- Holds a sealant conduit clear of a robot's elbow, so that its loop can swing freely.
- Stands on a round steel foot, 72 mm across and 6.35 thick. The foot's top is the datum.
- Four M6 screw heads, 10 mm across, sit on the foot on a 54 circle and must stay reachable with a key.
- The conduit clamp has an M10 stud 10 mm long. The conduit's axis lies 45 mm above the clamp's seat and must be 380 mm above the foot.
- Load: about 5 kg of conduit at 3 g, so 150 N sideways at the conduit's axis. This is an estimate.
- Sealant drips and solvent wipes.
- Quantity: 300 a year.

The clamp takes 45 of the 380 mm, which leaves a mast of 335 mm. A plain round bar bends equally well in every direction, and the conduit pulls from all of them.

At the foot the moment is 150 N × 380 mm = 57 N m. A 25 mm bar has 1,534 mm³, so it sees 37 MPa and gives way by about 0.7 mm at the conduit. A 12 mm bar would see 336 MPa, more than S235 yields at. The 25 mm also leaves room for a weld all round inside the screw heads, which begin 22 mm from the axis.

The bar is sawn from bright stock and tapped M10, 14 deep, in its upper end. It is welded to the foot, and the two are zinc plated together.

The model, in build123d:

```python
"""Hose mast."""

from collections import namedtuple
from functools import cache
from build123d import *

MAST_L = 335
MAST_D = 25
PITCH = {3: 0.5, 4: 0.7, 5: 0.8, 6: 1, 8: 1.25, 10: 1.5, 12: 1.75, 16: 2, 20: 2.5}
CLEAR = {3: 3.4, 4: 4.5, 5: 5.5, 6: 6.6, 8: 9, 10: 11, 12: 13.5, 16: 17.5, 20: 22}
HERE = Location()
CUT = Mode.SUBTRACT


def up(z, x=0, y=0):
    return Pos(x, y, z)


def outline(points):
    """A sketch through the points; a third number rounds that corner."""
    with BuildSketch() as sketch:
        Polygon(*(p[:2] for p in points), align=None)
        for p in points:
            if len(p) > 2:
                fillet(sketch.vertices().sort_by_distance((*p[:2], 0))[0], p[2])
    return sketch.sketch


def steps(z0, *lands, bore=0):
    """The profile of a stepped shaft from z0: (diameter, to z) for each land."""
    starts = [z0, *(z for _, z in lands)]
    return [(bore / 2, z0), *(p for (d, z), a in zip(lands, starts) for p in ((d / 2, a), (d / 2, z))), (bore / 2, starts[-1])]


def rod(d, z0, z1, at=HERE, mode=Mode.ADD, points=((0, 0),)):
    with Locations([at * Pos(x, y, (z0 + z1) / 2) for x, y in points]):
        Cylinder(d / 2, abs(z1 - z0), mode=mode)


Holes = namedtuple("Holes", "kind at points d depth sink seat pitch through", defaults=(0, 0, 0, True))


def tapped(at, points, m, depth, through=False, sink=0, seat=0, pitch=0):
    return Holes("tap", at, points, m, depth, sink, seat, pitch or PITCH[m], through)


def pilot(h):
    """The diameter and depth of the drilled hole."""
    if h.kind == "tap":
        return round(h.d - h.pitch + 0.01, 1), h.depth + (0 if h.through else 3 * h.pitch)
    if h.kind == "ream":
        return h.d - (0.2 if h.d < 13 else 0.5), h.depth
    return CLEAR[h.d] if h.kind == "clear" else h.d, h.depth


def cut_holes(*sets):
    tools = []
    for h in sets:
        d, depth = pilot(h)
        top = h.d if h.kind in ("tap", "ream") else d
        lands = [(d, -h.depth)] * (depth > h.depth) + [(top, 0)] + [(h.seat, h.sink)] * (h.sink > 0)
        tool = Solid.revolve((Plane.XZ * outline(steps(-depth, *lands))).face(), 360, Axis.Z)
        tools += [h.at * Pos(*p) * tool for p in h.points]
    add(tools, mode=CUT)


MAST_TAP = tapped(up(MAST_L), [(0, 0)], 10, 14)


@cache
def make_hose_mast():
    with BuildPart() as part:
        rod(MAST_D, 0, MAST_L)
        cut_holes(MAST_TAP)
    return part.part


result = make_hose_mast()
```
